- Drives a servo's output wheel. At stall it carries 0.24 N m, with 161 N on the output side and 73 N on the input side; its top speed is about 280 rpm.
- Heights are from the housing's joint face. It runs on a fixed hardened 1.2 mm pin, h4, between the gear below at 1.11 mm and a ceiling at 5.5 mm.
- Input pinion: 10 teeth, module 0.2, 20°, shift +0.3, centres 4.35 mm, teeth from 0.9 to 2.96 mm. The wheel beneath that pinion ends at 0.9 mm. Ratio 33:10.
- Output wheel, opposite: 22 teeth, module 0.3, shift -0.3, centres 4.8 mm, from 3.0 to 5.4 mm. Its shaft is 2.4 mm across below the wheel. Ratio 22:10.
- Room between the walls: 7.2 mm.
- Play here shows at the output, so keep it small.
- Greased; 5,000 a year.

The output side decides the strength. 161 N on a 10-tooth pinion needs the full width of the output wheel, so the pinion runs from 2.75 to 5.46 mm. Its profile shift of +0.3 leaves 0.605 mm of steel between root and bore.

The 33-tooth wheel carries less than half that force on a 1.6 mm face. It lies from 1.15 to 2.75 mm, 0.25 mm from the wheels above and below. At 6.96 mm across it clears the output shaft by 0.12 mm.

Wheel and pinion are moulded in one, because they meet with no gap for a cutter, and torque then crosses no joint. The steel is case-hardened after reaming. The bore is 1.22 mm: 0.02 mm of play allows for grease and the quench. That still costs about 0.5° at the output, the price of a bore not finished after hardening.

The model, in FreeCAD:

```python
"""Fourth gear. Origin: the wheel's underside, 1.15 mm above the housing's joint face."""

import FreeCAD as App
import Part
from FreeCAD import Vector
from math import acos, cos, degrees, pi, radians, sin, tan

EDGE = 0.1


class Mesh:
    def __init__(self, module, pinion, wheel, pinion_shift, wheel_shift, dedendum, centres, face, backlash):
        self.module = module
        self.pinion = pinion
        self.wheel = wheel
        self.pinion_shift = pinion_shift
        self.wheel_shift = wheel_shift
        self.dedendum = dedendum
        self.centres = centres
        self.face = face
        self.backlash = backlash


MESHES = [Mesh(0.15, 13, 45, 0.45, -0.45, 1.35, 4.35, 0.5, 0.035),
          Mesh(0.15, 13, 45, 0.45, -0.35, 1.35, 4.35, 0.6, 0.035),  # this mesh and the next stand deeper, as both their gears float on pins
          Mesh(0.15, 13, 45, 0.45, -0.35, 1.35, 4.35, 0.8, 0.035),
          Mesh(0.2, 10, 33, 0.3, -0.04, 1.25, 4.35, 1.6, 0.025),
          Mesh(0.3, 10, 22, 0.3, -0.3, 1.25, 4.8, 2.4, 0.012)]  # 301:1 in all; at stall no tooth root sees more than 900 MPa, notch included
PRESSURE_ANGLE, PINION_ADDENDUM, WHEEL_ADDENDUM = 20, 0.85, 0.95  # short teeth keep their tips wide
FIRST_WHEEL, WHEEL_GAP, END_PLAY = -1.5, 0.25, 0.04  # wheels that overlap stay 0.06 apart however the gears float and tilt
LEVELS = [FIRST_WHEEL]  # undersides of the wheels
for mesh in MESHES[:4]:
    LEVELS.append(LEVELS[-1] + mesh.face + WHEEL_GAP)
SHOULDER_H = 0.1
CEILING_A, CEILING_B = LEVELS[4], LEVELS[4] + MESHES[4].face + SHOULDER_H  # thrust faces over gears 3 and 4
PIN_DIAMETERS = (0.8, 1.2)  # at stall the thicker one carries 235 N
GEAR_PLAYS = 0.03, 0.02, 0.02, 0.02
GEAR_BORES = [d + play for d, play in zip(2 * PIN_DIAMETERS, GEAR_PLAYS)]
PINION_TOPS = [level - END_PLAY for level in (LEVELS[2], LEVELS[3], CEILING_A, CEILING_B)]


def polar(r, angle, z):
    return Vector(r * cos(radians(angle)), r * sin(radians(angle)), z)


def teeth(module, count, shift, addendum, dedendum, backlash, z):
    """An involute spur outline with fully rounded roots, and one tooth on +x."""
    a = radians(PRESSURE_ANGLE)
    pitch, step = module * count / 2, 360 / count
    base, root, tip = pitch * cos(a), pitch + module * (shift - dedendum), pitch + module * (shift + addendum)

    def roll(r):
        return acos(min(base / r, 1))

    def half(r):
        return degrees((pi / 2 + 2 * shift * tan(a) - backlash / module) / count + tan(a) - a - tan(roll(r)) + roll(r))

    foot = root
    for _ in range(40):  # the radius at which the root's arc is tangent to both flanks
        gap = radians(step / 2 - half(foot))
        lean = gap + roll(foot)
        foot = (foot + (root + foot * sin(gap) * (1 - sin(lean)) / cos(lean)) / cos(gap)) / 2
    start = max(base, foot)
    radii = [start + (tip - start) * (k / 4) ** 2 for k in range(5)]
    outline = []
    for at in (k * step for k in range(count)):
        rising = [polar(r, at - half(r), z) for r in radii]
        falling = [polar(r, at + half(r), z) for r in reversed(radii)]
        if foot < start:
            outline.append(Part.LineSegment(polar(foot, at - half(foot), z), rising[0]))
        outline.append(Part.Arc(*rising[:3]))
        outline.append(Part.Arc(*rising[2:]))
        outline.append(Part.Arc(rising[-1], polar(tip, at, z), falling[0]))
        outline.append(Part.Arc(*falling[:3]))
        outline.append(Part.Arc(*falling[2:]))
        if foot < start:
            outline.append(Part.LineSegment(falling[-1], polar(foot, at + half(foot), z)))
        outline.append(Part.Arc(polar(foot, at + half(foot), z), polar(root, at + step / 2, z), polar(foot, at + step - half(foot), z)))
    return Part.Face(Part.Wire([curve.toShape() for curve in outline]))


def wheel_teeth(mesh, z=0):
    return teeth(mesh.module, mesh.wheel, mesh.wheel_shift, WHEEL_ADDENDUM, mesh.dedendum, mesh.backlash, z)


def pinion_teeth(mesh, z=0):
    return teeth(mesh.module, mesh.pinion, mesh.pinion_shift, PINION_ADDENDUM, mesh.dedendum, 0, z)


n = 3

r = GEAR_BORES[n] / 2
height = PINION_TOPS[n] - LEVELS[n]
wheel = wheel_teeth(MESHES[n]).extrude(Vector(0, 0, MESHES[n].face))
pinion = pinion_teeth(MESHES[n + 1], MESHES[n].face).extrude(Vector(0, 0, height - MESHES[n].face))
gear = wheel.fuse(pinion)
gear = gear.cut(Part.makeCylinder(r, height))
gear = gear.cut(Part.makeCone(r + EDGE, r, EDGE))

result = gear
Part.show(result)
```
